At the rear of an overhead trolley a rubber buffer meets the track's end stop, and this part holds it. The trolley's top is a 25 mm steel plate; the buffer's back face must be flush with that plate's rear edge, and its axis lies 17 mm above the plate's upper surface. The buffer is 60 mm in diameter with an M10 stud 12 mm long. A running wheel turns 30 mm in front of the rear edge. A full-speed impact presses with 3.8 kN along the buffer's axis. Twenty are needed each year, for indoor use.

The buffer's push acts 17 mm above the trolley plate, so the root sees 3,800 × 17 = 65 N·m. A 60 mm wide, 12 mm thick S235 upright has a section modulus of 1,440 mm³ there, which gives 45 MPa. That leaves room for off-centre hits, and no ribs are needed.

Twelve millimetres also suits the stud: it threads in over its full length and does not stick out toward the wheel. Behind the plate 18 mm stay free.

The width matches the buffer's diameter, so the rubber is backed from side to side. The top ends 32 mm above the axis with 15 mm corners. Below, the plate stands on the trolley plate and is welded there; the rubber's lowest part bears on that plate's own edge. Profile, then one M10 thread: a quick cut part.

CAD program (CadQuery, mm):

```python
"""Buffer plate, drawn lying flat.

y points up, with the trolley plate's upper surface at y = 211. z runs from the buffer's back face, at z = 0, toward the wheel.
"""

import cadquery as cq

TOP_ZS = (186, 211)
RIB_T = 12
BUFFER_Z = 228

result = (
    cq.Workplane("XY")
    .moveTo(-30, TOP_ZS[1])
    .lineTo(30, TOP_ZS[1])
    .lineTo(30, BUFFER_Z + 32)
    .lineTo(-30, BUFFER_Z + 32)
    .close()
    .extrude(RIB_T)
    .edges("|Z and >Y")
    .fillet(15)
    .cut(cq.Workplane("XY").center(0, BUFFER_Z).circle(10 / 2).extrude(RIB_T))
)
```
